- Lies between a small diaphragm air pump and the circuit board that carries it, and keeps the pump's buzz off the board.
- The pump's head is a square body of 20 × 20 mm, 12.5 mm long along the shaft. Its long edges are rounded to 3 mm, so the underside is flat over 14 mm.
- The head lies with one side parallel to the board. The pad sits centrally under it.
- The pump runs at 8,000 turns a minute and weighs about 17 g. Other supports carry its neck and motor.
- The pack is worn on a leg and must stay low: at most 2 mm between pump and board.
- Nothing may stick out past the pump's outline, because tubes and wires pass close by.
- 20 a year.

At 8,000 turns a minute the pump shakes at 133 Hz, and a hard contact would turn the board into a sounding plate. A soft layer under the whole head prevents that contact. I take NBR sheet, 0.5 mm thick. The pump sits 1 mm off the board, which uses half of the height allowed, so 0.5 mm stays free between pad and head.

A pad 1 mm thick would fill that room and carry the head. That stops the head from rattling, but it doesn't keep the 133 Hz shake off the board. With a modulus of only 3 N/mm², the 14 × 12.5 mm under the flat have a stiffness of 3 × 175 / 1 = 525 N/mm. On that, 17 g has its resonance at about 880 Hz, and a mount isolates only above 1.4 times its resonance. So the shake would pass in full. With the gap, the pad is only a soft stop for knocks.

The gap alone doesn't meet the need, because the shake still passes through the supports at neck and motor. The neck lies in solid rubber, and a cable tie draws it down. The middle of that rubber, 8 × 4 mm and at most 3.4 mm high, already has 3 × 32 / 3.4 = 28 N/mm or more, which puts the resonance above 200 Hz. So the need is missed until these supports are changed. Before the pack is made, I ask their designer to soften them to 1.3 N/mm together, ties included, and to keep the pump 1 mm off the board. The head juts out past both supports and would dip further if the pump tilted, so I also ask that the stiffness be shared between neck and motor as the weight is, and the pump sinks level. The resonance then lies at 44 Hz, and 1 / ((133 / 44)² − 1) = 0.12, about an eighth of the shake, gets through. On such soft supports the pump's weight of 0.17 N moves it by 0.17 / 1.3 = 0.13 mm toward the board or away from it, as the leg lies. So at least 0.37 mm of the gap is left at rest, and the pump is at most 1.13 mm off the board.

The pad is 12.5 mm long, like the head, so in a knock it catches all of it. Across the shaft it is 18 mm wide. That covers the 14 mm flat with 2 mm to spare on each side, for a pump that sits slightly off centre, and still stays 1 mm inside the pump's outline.

The corners are rounded to 2 mm. The pad is a plain outline, so it is cut from the sheet by laser without a tool of its own. It is bonded to the board and not to the pump, which can then be lifted out.

The part in build123d (millimetres):

```python
"""Pump pad. A soft stop for knocks, thinner than the room between the pump's head and the board"""

from build123d import *

PUMP_W = 20
PUMP_LIFT, PUMP_GAP = 1, 0.5  # the pump's height off the board, and what stays free of it above the pad
PUMP_PAD_T = PUMP_LIFT - PUMP_GAP
PUMP_PAD_R = 2
CRANKCASE_NECK = 4.5
CRANKCASE_L = 8
CARRIER_L = 4
VALVE_PLATE_L = 2
HEAD_L = 3
CARRIER_Z = CRANKCASE_L
VALVE_PLATE_Z = CARRIER_Z + CARRIER_L
HEAD_Z = VALVE_PLATE_Z + VALVE_PLATE_L
HEAD_TOP = HEAD_Z + HEAD_L
PUMP_PAD = (HEAD_TOP - CRANKCASE_NECK, PUMP_W - 2)

with BuildPart() as part:
    with BuildSketch():
        RectangleRounded(*PUMP_PAD, PUMP_PAD_R)
    extrude(amount=PUMP_PAD_T)

result = part.part
```
